- Covers the place between a wearer's shoulder blades where two harness straps, 38 mm wide, cross. It also seats the ring by which the harness hangs on a wall hook.
- Datum: the middle of the ring's straight bar, which lies level on the outer face. The ring is of 5 mm wire and 59 mm wide outside.
- Webbing, 45 wide and 1.5 thick, loops over the bar and passes to the straps behind, on both sides of the bar. Its ends turn up and down there and run out to 35.5 mm from the datum. They are box-sewn to the straps with this piece already in place.
- A name plate, 50 mm wide, is glued on from 14 to 57 mm above the datum.
- Load: 100 N when the suit is hung up with a jerk, carried by the webbing.
- Sweat and wipes; 200 a year.

Since the webbing carries the ring's load straight to the straps, this plate only has to stay flat and keep the bar in place. Aluminium 5052 at 2.5 mm is light and stiff enough. It is laser-cut, tumbled for the webbing's sake, and powder-coated black against sweat.

Two slots of 47 x 5 mm let the webbing through above and below the bar. The 4 mm bridge between them is what the bar rests on, and it is narrow so that the webbing drops almost straight past the 5 mm wire.

The ends must be sewn after the plate is on, so a needle has to reach them through it. Two windows, 30 x 14 mm, centred 25 mm above and below the bar, lie over those ends. The name plate later hides the upper one.

The outline is a shield, 88 mm wide and about 129 mm high, which leaves at least 15 mm beside slots and windows. Its corners have 5 mm radii.

The model, in build123d:

```python
"""Back plate. Y is up the back, and the outer face is at z = 2.5. The datum, the middle of the ring's bar, lies at (0, 289, 5)."""

from build123d import *

PLATE_T = 2.5
SLOT = 5
BACK_PLATE = [(0, 350), (26, 331), (44, 300), (44, 264), (24, 226), (0, 220)]
RING_S = 289
RING_KEEPER = 45
STITCH_WINDOW = (30, 14, 25)
SIDES = (1, -1)  # above and below the ring's bar


def shield(half, corner):
    """A symmetric outline from its right half, with round corners."""
    with BuildSketch() as outline:
        Polygon(*half[::-1], *[(-x, y) for x, y in half if x], align=None)
        fillet(outline.vertices(), corner)
    return outline.sketch


def web_slot(width, corner=1):
    """A slot for webbing, behind the bar that the webbing goes round."""
    return Pos(-SLOT / 2, 0) * RectangleRounded(SLOT, width + 2, corner, mode=Mode.PRIVATE)


with BuildPart() as plate:
    with BuildSketch():
        add(shield(BACK_PLATE, 5))
        for way in (90, -90):
            add(Pos(0, RING_S) * Rot(0, 0, way) * Pos(-2, 0) * web_slot(RING_KEEPER), mode=Mode.SUBTRACT)
        with Locations(*[(0, RING_S + side * STITCH_WINDOW[2]) for side in SIDES]):
            RectangleRounded(*STITCH_WINDOW[:2], 3, mode=Mode.SUBTRACT)
    extrude(amount=PLATE_T)

result = plate.part
```
